In a grab, a timing link pulls one shell shut through a pair of levers. This piece joins the two levers at their ends and houses the bearing for the link's pin.

Requirements, measured from the boss's mid-length:

- Levers: two 20 mm plates, mid-planes at ±52 mm, with eyes of 50 mm outside radius.
- Link: two bars with inner faces at ±64 mm, each with a 1.5 mm thrust washer. About 1 mm of end play in all must remain.
- Pin: 40 mm, running in two pressed bushes 50 mm outside and 35 mm long. It swings about 70 degrees.
- Pull: 105 kN at full grip, up to 220 kN if this shell alone is blocked.
- Grease from a G1/8 nipple; the joint hangs among rubble.
- 150 a year.

The end play fixes the length: 128 mm between the bars, less two washers and 1 mm, leaves 124 mm. That also brings the boss's ends flush with the levers' outer faces, so one tube passes through both plates and keeps them in line.

I turn it from heavy S355 tube, which welds readily to the levers. At 70 mm outside and 50 mm inside, 10 mm of wall backs the bushes, and the levers' eyes keep 15 mm round it. The seats are finish-bored after welding, since the heat would pull a finished bore out of true.

The bushes sit at the two ends, close to the bars, which keeps the pin's bending short. At 220 kN they carry 220,000 / (2 x 35 x 40) = 79 MPa. Between them lies a 54 mm chamber. The nipple's hole enters there at mid-length, sheltered between the levers, and feeds both bushes at once. A 1 mm lead-in at each end starts the bushes straight.

CAD program (build123d, mm):

```python
"""Lower boss."""

from math import cos, radians, sin
from build123d import *

def polar(r, angle, at=(0, 0)):
    return at[0] + r * cos(radians(angle)), at[1] + r * sin(radians(angle))


LEAD_IN = 1
LUG_T = 20
LEVER_Y = 52
LOWER_BOSS_D = 70
LOWER_BOSS_L = 2 * LEVER_Y + LUG_T
LOWER_D = 40
BUSH_WALL = 5
NIPPLE_D = 9.728
NIPPLE_DRILL = 8.8
NIPPLE_DEPTH = 7


def half_section(points):
    """The section of a turned piece from (diameter, z) points, to be revolved about Z."""
    with BuildSketch(Plane.XZ) as face:
        with BuildLine():
            Polyline([(d / 2, z) for d, z in points], close=True)
        make_face()
    return face.sketch


def eye_bore(d, length):
    """The section of a bore with a lead-in at each end."""
    z = length / 2
    return half_section([(0, -z), (d + 2 * LEAD_IN, -z), (d, LEAD_IN - z), (d, z - LEAD_IN), (d + 2 * LEAD_IN, z), (0, z)])


def radial(at, r, angle, z=0):
    """A plane on the rim of an eye, facing outward."""
    return Plane((*polar(r, angle, at), z), x_dir=(0, 0, 1), z_dir=(*polar(1, angle), 0))


def nipple_hole(at, r, angle):
    """The G1/8 hole of a grease nipple, from the rim of an eye through to its bore."""
    with BuildPart() as hole:
        with Locations(radial(at, r, angle)):
            Cylinder(NIPPLE_D / 2, 2 * NIPPLE_DEPTH + 2)
            Cylinder(NIPPLE_DRILL / 2, 2 * r - 20)
    return hole.part


d = LOWER_BOSS_D
pin = LOWER_D
length = LOWER_BOSS_L
nipple = 0
flat = None

with BuildPart() as ring:
    Cylinder(d / 2, length)
    chamfer(ring.edges().filter_by(GeomType.CIRCLE), LEAD_IN)
    revolve(eye_bore(pin + 2 * BUSH_WALL, length), Axis.Z, mode=Mode.SUBTRACT)
    add(nipple_hole((0, 0), d / 2, nipple), mode=Mode.SUBTRACT)
    if flat:
        split(bisect_by=Plane.YZ.offset(flat), keep=Keep.BOTTOM)

result = ring.part
```
